The tank of a spraying drone empties through a polyethylene neck that points straight down. This part closes the neck and carries the suction strainer. The crew takes it off by hand to clean the tank.

Datum is the neck's mouth. The neck has an outside thread of 38 mm, pitch 2 mm, running 13 mm up from the mouth. From there a groove 35.2 mm across runs up to a collar 42 mm across, which starts at 16 mm. The bore is 26 mm. A flat rubber gasket, 38.6 × 26 × 2 mm, seals on the mouth and should be squeezed by 0.3 mm.

The strainer hangs below on the same axis. It has an M12 × 1 stud, 10 mm long, on top of a shoulder 22 mm across. An O-ring of 12 × 1.5 mm seals that shoulder.

Pressure is only the liquid's head, about 0.25 m, but crop chemicals stand in it all day and the hose tugs sideways. Sixty a year.

Crop chemicals and a polyethylene neck point to the same material, so the cap is HDPE, turned from bar. Sixty a year would not repay a mould.

The skirt is 17 mm deep and ends 0.7 mm short of the neck's collar, so the gasket is squeezed before the cap can bottom. Between the thread and the floor a relief, 39 mm across and 4 mm long, gives the threading tool its run-out and houses the gasket.

The floor is 10 mm thick because the strainer hangs from it: a soft plastic needs a long thread, and this gives nearly 9 mm of M12. A seat 16 mm across and 1.15 mm deep in the outer face takes the O-ring and squeezes it by 0.35 mm, or 23%.

Outside, 54 mm gives the hand a grip and leaves an 8 mm wall. A 9 mm bevel takes off the lower corner and leaves a 36 mm flat for the strainer's shoulder.

The part in OpenSCAD (millimetres):

```openscad
// Outlet cap, drawn upside down: +z points down on the drone, and z = 0 is the gasket's seat, 1.7 mm below the neck's mouth.

$fn = 96;

eps = 0.01;

LEAD_IN = 0.5;
SEAL_SEAT = [2, 1.15];
NECK_D = 38;
CAP_DEPTH = 17;
CAP_RELIEF = 4;
OUTLET_CAP = [NECK_D, 54, 10, 9, 12];


// A screw cap that opens toward -z, its gasket seat on z = 0.
module cap(thread, outside, floor, bevel, hole) {
    r = outside / 2;
    t = thread / 2;
    rotate_extrude()
        polygon([
            [hole / 2, 0],
            [t + 0.5, 0],
            [t + 0.5, -CAP_RELIEF],
            [t, -CAP_RELIEF],
            [t, LEAD_IN - CAP_DEPTH],
            [t + LEAD_IN, -CAP_DEPTH],
            [r, -CAP_DEPTH],
            [r, floor - bevel],
            [r - bevel, floor],
            [hole / 2, floor]
        ]);
}


difference() {
    cap(OUTLET_CAP[0], OUTLET_CAP[1], OUTLET_CAP[2], OUTLET_CAP[3], OUTLET_CAP[4]);
    translate([0, 0, OUTLET_CAP[2] - SEAL_SEAT[1]])
        cylinder(r = OUTLET_CAP[4] / 2 + SEAL_SEAT[0], h = SEAL_SEAT[1] + eps);
}
```
